One of two legs that cross like scissors in a folding stool. Datum: where the pivot bolt's axis meets the leg's axis.

- **Pivot:** an 8 mm bolt, square to the leg, on which it turns by hand through 44 degrees either way from folded.
- **Along the bolt:** the side of an eye bolt's ring lies 16 mm inward; the bolt head or nut bears 16.2 mm outward. A washer, 16 mm across and 1.6 mm thick, must fit inside that space.
- **Top:** the seat's corner rests 300 mm above the datum, pulled down and inward over the rim. A 5 mm wood screw enters about 41 mm along the axis.
- **Foot:** meets rough ground 300 mm below the datum.
- **Stop:** a crossing leg, recessed to suit this one, meets it about 25 mm from the datum.
- **Load:** 520 N upward at the foot, with the leg leaning 50 degrees from upright; 780 N once without breaking.
- **Surroundings:** rain and wet grass; traditional look.
- **Quantity:** 10,000 a year.

The foot's push has a lever of about 220 mm, so the pivot section sees 520 N × 0.220 m ≈ 114 N m. I choose straight-grained ash, oiled against the wet. At 32 mm diameter, with all the bending in the 8.5 mm cross hole's weak direction, the stress is about 65 MPa, or 97 MPa at the overload, against roughly 100 MPa at breaking.

The bolt leaves 32.2 mm, so 32 mm fits only if the washer is let into the wood. A sink 17 mm across and 1.6 mm deep does that and leaves 0.2 mm of play.

The leg is 600 mm long, sawn from round stock. Both ends are turned to a 5 mm radius: the top so that the cloth bears on a smooth rim, the foot so that its edge does not splinter. A 3.5 mm pilot, 42 mm deep, clears the screw's point and keeps the end grain from splitting. The cross hole is drilled in V-blocks, square and through the axis.

CAD program (CadQuery, mm):

```python
"""Leg. Origin in the cross hole, top toward +z, the washer's sink toward -y."""

import cadquery as cq

LEG_L, LEG_D = 600, 32
EASE = 5  # radius at both ends
HOLE_AT = 300  # below the top
CROSS_HOLE = 8.5
SINK_D = 17  # the outer washer lies flush in the leg's crest
PILOT_D, PILOT_DEPTH = 3.5, 42
WASHER_T = 1.6

leg = (
    cq.Workplane("XY", origin=(0, 0, HOLE_AT))
    .circle(LEG_D / 2)
    .extrude(-LEG_L)
    .edges("%CIRCLE")
    .fillet(EASE)
    .faces(">Z")
    .workplane()
    .hole(PILOT_D, PILOT_DEPTH)
    .copyWorkplane(cq.Workplane("XZ", origin=(0, -LEG_D / 2, 0)))
    .pushPoints([(0, 0)])
    .cboreHole(CROSS_HOLE, SINK_D, WASHER_T)
)

result = leg
```
